- Draws a cable gland into a thruster's nose cap and squeezes the rubber bush that seals the cable. It is also the last thing the cable touches, so the cable bends over it.
- Datum: the cap's outer face, a flat of anodised aluminium 22 mm across, on which this piece seats.
- The gland's M16 x 1 stub stands 4.5 mm out of that face.
- A loose ring inside the stub, 10.8 mm across with a 7.2 mm bore, must be pushed down until its outer side is 5 mm from the datum.
- The cable is 7 mm across and leaves on the axis.
- Tightened to 2 N m with an ordinary spanner; wet with sea water all its life.
- Make 500 a year.

The squeeze on the bush should come from the part and not from the fitter's feel. So the nut seats metal to metal on the cap, and its inner roof is exactly 5 mm up. The stub ends 0.5 mm short of that roof, so only the loose ring is pressed.

It is turned from 6061 bar and anodised, the same metal as the cap under it. The thread runs for 3.5 mm and ends in a 1.5 mm relief, so the threading tool has somewhere to stop.

At 21 mm across it stays on the cap's 22 mm flat. Four flats, 20 mm apart, take a spanner. The height is 6.5 mm, which leaves a 1.5 mm roof, and the outer edge is rounded at 4 mm so weed and lines slip off. The mouth is 7.5 mm, a quarter of a millimetre clear of the cable all round, and opens with a 1.2 mm radius so that a bent cable isn't cut by an edge.

The part in CadQuery (millimetres):

```python
"""Gland nut."""

import cadquery as cq

BOSS_D = 21
BOSS_L = 6.5
BOSS_R = 4
BOSS_FLATS = 20
BELL_D, BELL_R = 7.5, 1.2  # the cable bends over the nut's rounded mouth
GLAND_M = 16
NUT_DEPTH = 5
NUT_RELIEF_D = 16.4
NUT_RELIEF_L = 1.5


def gland_nut_section():
    """z = 0 is the face that seats on the nose cap."""
    boss, crest, relief, mouth = BOSS_D / 2, GLAND_M / 2, NUT_RELIEF_D / 2, BELL_D / 2
    return (
        cq.Workplane("XZ")
        .moveTo(crest, 0)
        .lineTo(boss, 0)
        .lineTo(boss, BOSS_L - BOSS_R)
        .tangentArcPoint((boss - BOSS_R, BOSS_L), relative=False)
        .lineTo(mouth + BELL_R, BOSS_L)
        .tangentArcPoint((mouth, BOSS_L - BELL_R), relative=False)
        .lineTo(mouth, NUT_DEPTH)
        .lineTo(relief, NUT_DEPTH)
        .lineTo(relief, NUT_DEPTH - NUT_RELIEF_L)
        .lineTo(crest, NUT_DEPTH - NUT_RELIEF_L)
        .close()
    )


nut = (
    gland_nut_section()
    .revolve(360, (0, 0, 0), (0, 1, 0))
    .intersect(cq.Workplane("XY").box(BOSS_FLATS, BOSS_FLATS, 2 * BOSS_L))  # spanner flats
)

result = nut
```
